- Bearing for a rover's tilting solar panel, one at each end of its axis.
- Housing: an aluminium plate, 8 mm thick, with an 8 mm reamed hole. On its inner face a motor may sit, so nothing may stand out there.
- Shaft: steel, 6 mm.
- An aluminium arm turns with the shaft; its face is 2 mm outside the plate and must not rub on it.
- Motion: ±45° at 5° a second, now and then.
- Load: about 10 N across the shaft, and light pushes along it.
- Dust and cold; no oil.
- Four a year.

Steel turning slowly under 10 N needs no ball bearing. A plain bush of phosphor bronze runs on it without oil, and with a 6 mm bore the pressure is below 0.2 MPa.

It presses into the 8 mm hole, so it measures 8.04 mm outside. Pressing squeezes the bore by a few hundredths. I therefore ream it to 6.1 mm first; what remains is still a free fit, also in the cold.

Its length is 9.8 mm. One end is flush with the plate's inner face, where the motor may sit. The other stands 1.8 mm out of the plate, so the arm has 0.2 mm of play and meets bronze before it can reach the aluminium. That saves a separate thrust washer.

A plain tube with 0.2 mm chamfers, which help it into the hole, is turned from bar in minutes.

The model, in build123d:

```python
"""Panel bush."""

import math
from build123d import *

SPINE_END = 8
BUSH_PLAY = 0.1  # on the bore of a bronze bush, which closes as it is pressed in
GEAR_MOTOR_SHAFT = (6, 20)


def sin(angle):
    return math.sin(math.radians(angle))


def cos(angle):
    return math.cos(math.radians(angle))


def outline(points, plane=Plane.XY):
    """A face through (x, y) corners; a third number rounds the corner, or chamfers it if negative."""
    spots, runs = [Vector(p[0], p[1]) for p in points], []
    for k, p in enumerate(points):
        here, size = spots[k], p[2] if len(p) > 2 else 0
        back, on = (spots[k - 1] - here).normalized(), (spots[(k + 1) % len(spots)] - here).normalized()
        half = back.get_angle(on) / 2
        reach = size * cos(half) / sin(half) if size > 0 else -size
        middle = here + (back + on).normalized() * (size / sin(half) - size) if size > 0 else None
        runs.append((here + back * reach, middle, here + on * reach))
    edges = []
    for (start, middle, end), following in zip(runs, runs[1:] + runs[:1]):
        if middle is not None:
            edges.append(Edge.make_three_point_arc(start, middle, end))
        elif (end - start).length > 1e-6:
            edges.append(Edge.make_line(start, end))
        if (following[0] - end).length > 1e-6:
            edges.append(Edge.make_line(end, following[0]))
    return Face(Wire(edges)).moved(Location(plane))


def spun(points, mode=Mode.ADD):
    """(radius, z) corners, turned about z."""
    revolve(outline(points, Plane.XZ), Axis.Z, mode=mode)


def annulus(bore, outside, start, end, edge=0.0):
    spun([(bore / 2, start, -edge), (outside / 2, start, -edge), (outside / 2, end, -edge), (bore / 2, end, -edge)])


bore = GEAR_MOTOR_SHAFT[0] + BUSH_PLAY
outside = 8.04
long = SPINE_END + 1.8
edge = 0.2

with BuildPart() as length:
    annulus(bore, outside, 0, long, edge)

result = length.part
```
